- Purpose: a fixed, level carrier for a laboratory's marker pins, round a moving disc.
- Datum: the machine's vertical axis; angles from its x axis.
- Support: three upright posts, 18 mm across, on a 215 mm circle at 60, 180 and 300 degrees. Their tops are level, 256 mm above the table, each with an M5 thread.
- Markers: nine 5 mm pins on the same circle, every 40 degrees from 0. One M3 screw at radius 114, 247 degrees.
- Upper face: between 255 and 275 mm above the table.
- Inside it a disc of 160 mm rises and shifts by up to 10 mm: keep at least 180 mm clear.
- Load: 165 N sideways at any point of the inner edge, from a trapped finger: 110 N from the disc's motors and, for a moment, 55 N from their rotors.
- Quantity: five a year.

A flat ring answers this brief: every hole lies in one plane, and nothing needs a third dimension. I cut it by laser from 6 mm 6061 sheet, then drill and countersink it in a jig.

The bore is 190 mm, which leaves 5 mm beside the disc at its full shift. With 238 mm outside, the band is 24 mm wide. The posts' countersinks are 11.2 mm across and keep about 6 mm of metal to either edge. The upper face comes to 262 mm.

The posts stand midway between marker holes, so the two patterns never meet. Flush M5 screws leave the top smooth for hands.

For a finger's push midway between posts, I take a beam 186 mm long: 165 x 186 / 4 = 7,670 N mm. Across the band, less a 5 mm hole, that is 13 MPa.

CAD program (FreeCAD, mm):

```python
"""Ring. Its underside is at z = 0, which is 256 mm above the table."""

import math

import FreeCAD as App
import Part
from FreeCAD import Vector

CLEAR = {2: 2.2, 2.5: 2.9, 3: 3.4, 4: 4.5, 5: 5.5, 6: 6.6}
COUNTERSINK = 2.24  # head of an ISO 10642 screw, in diameters
SECTOR_ANGLES = (300, 60, 180)
POST_R = 107.5
RING_OD = 238
RING_ID = 190
RING_T = 6
RING_HOLES, RING_HOLE_D, RING_HOLE_SINK = 9, 5, 7.5
MARKER_R = 114
MARKER_ANGLE = 247


def polar(r, angle):
    return r * math.cos(math.radians(angle)), r * math.sin(math.radians(angle))


def circle_of(r, count, start=0):
    return [polar(r, start + k * 360 / count) for k in range(count)]


def on(points, z):
    """Places on the level face at z."""
    return [Vector(x, y, z) for x, y in points]


def bore(at, d, depth):
    return Part.makeCylinder(d / 2, depth, at - Vector(0, 0, depth))


def countersunk(at, d):
    return Part.makeCone(0, d / 2, d / 2, at - Vector(0, 0, d / 2))


def sunk_screw_hole(at, d, depth):
    return [bore(at, CLEAR[d], depth), countersunk(at, COUNTERSINK * d)]


POSTS = [polar(POST_R, a) for a in SECTOR_ANGLES]

ring = Part.makeCylinder(RING_OD / 2, RING_T)
ring = ring.cut(Part.makeCylinder(RING_ID / 2, RING_T))

holes = []
for at in on(circle_of(POST_R, RING_HOLES), RING_T):
    holes.append(bore(at, RING_HOLE_D, RING_T))
    holes.append(countersunk(at, RING_HOLE_SINK))
for at in on(POSTS, RING_T):
    holes += sunk_screw_hole(at, 5, RING_T)
holes.append(bore(Vector(*polar(MARKER_R, MARKER_ANGLE), RING_T), 3, RING_T))

for hole in holes:
    ring = ring.cut(hole)

result = ring
Part.show(result)
```
